Near the top of a forklift mast, this part holds the fixed ends of two lifting chains and joins the two outer rails. Datum: the rails' rear faces, the centreline, and the top of the chain anchor bars.

- Rails: 140 deep, outer sides at ±350, free on the outside.
- Two anchor bars, 40 high, are fixed to it. They reach from 180 to 350 either side, with rear faces 144 back. Each holds a vertical chain bolt at ±215, 129 back, with an M16 lock nut on top that needs a spanner.
- Each chain pulls up with 12 kN at worst.
- Sheaves come down inside it, reaching 141 back. A moving crosspiece stops 160 up.
- To be screwed on: mesh guard, 154 back, M8 at ±240, 50 up; hose clamp inside, M6 at 83 and 165, 50 up; lamp brackets outside, M8 at 50 and 90 ahead, 80 up.
- 200 a year.

The chains pull up well behind the rails, so they try to peel the tie off. Arms butted against the rails' rear faces would load that weld in bending. These run forward instead and lap the rails' outer sides by 120 mm, where they can be welded all round.

The tie is a U of 10 mm S355, laser-cut and bent, 160 mm high, from 30 below the datum to 130 above it. At the rails' rear faces each arm is bent by 12 kN × 129 mm = 1.55 kN m. A section of 10 × 160 mm carries that with 36 MPa.

The back's inner face is 144 from the rails, 3 mm clear of the sheaves at their furthest point.

Just above each anchor bar is a window of 64 × 24 mm, through which a spanner reaches the lock nut. Without it the back would cover the nut. All screw threads are cut in the plate.

CAD program (CadQuery, mm):

```python
"""Anchor tie, drawn where it sits in the truck: x = 0 is the centreline, y runs to the rear with the rails' rear faces at 800, and the top of the anchor bars lies at z = 1965."""

import cadquery as cq

LANE_CLAMP_EARS = [(-41, 0), (41, 0)]
MAST_Y = 730
MAST_D = 140
MAST_REAR = MAST_Y + MAST_D / 2
OUTER_X = 350
TIE_T = 10
TIE_R = 16
TIE_REAR = 954
ANCHOR_TIE_Z, ANCHOR_TIE_LAP, ANCHOR_TIE_HALF = (1935, 2095), 120, OUTER_X + TIE_T
ANCHOR_TIE_MID = sum(ANCHOR_TIE_Z) / 2
SHEAVE_X = (215, -215, 124)
ANCHOR_BAR_Z = (ANCHOR_TIE_Z[0] - 10, ANCHOR_TIE_Z[0] + 30)
NUT_WINDOW = (64, 24)
GUARD_SCREW_X = (-240, 240)
LAMP_Z = 2045
LAMP_BOLT_Y = (MAST_Y - 20, MAST_Y + 20)


def moved_by(points, centre):
    return [(u + centre[0], v + centre[1]) for u, v in points]


def rounded_block(half, rear, radius):
    """A block from the front of the arms to that rear face, with its rear corners rounded."""
    front = MAST_REAR - ANCHOR_TIE_LAP
    return (
        cq.Workplane("XY", origin=(0, front, ANCHOR_TIE_Z[0]))
        .box(2 * half, rear - front, ANCHOR_TIE_Z[1] - ANCHOR_TIE_Z[0], centered=(True, False, False))
        .edges("|Z and >Y")
        .fillet(radius)
    )


def make_anchor_tie():
    """It carries both stage chains. Its arms lap the rails' outer sides and are welded all round; a spanner reaches each lock nut through a window."""
    width, height = NUT_WINDOW
    rear = cq.Workplane("XZ", origin=(0, TIE_REAR, 0))

    tie = rounded_block(ANCHOR_TIE_HALF, TIE_REAR, TIE_R + TIE_T).cut(
        rounded_block(OUTER_X, TIE_REAR - TIE_T, TIE_R)
    )
    windows = (
        rear.pushPoints([(x, ANCHOR_BAR_Z[1] + height / 2) for x in SHEAVE_X[:2]])
        .rect(width, height)
        .extrude(TIE_T)
        .edges("|Y")
        .fillet(10)
    )
    lamp_holes = (
        cq.Workplane("YZ")
        .pushPoints([(y, LAMP_Z) for y in LAMP_BOLT_Y])
        .circle(8 / 2)
        .extrude(ANCHOR_TIE_HALF, both=True)
    )
    guard_holes = (
        rear.pushPoints([(x, ANCHOR_TIE_MID) for x in GUARD_SCREW_X])
        .circle(8 / 2)
        .extrude(TIE_T)
    )
    clamp_holes = (
        rear.pushPoints(moved_by(LANE_CLAMP_EARS, (SHEAVE_X[2], ANCHOR_TIE_MID)))
        .circle(6 / 2)
        .extrude(TIE_T)
    )
    return tie.cut(windows).cut(lamp_holes).cut(guard_holes).cut(clamp_holes)


result = make_anchor_tie()
```
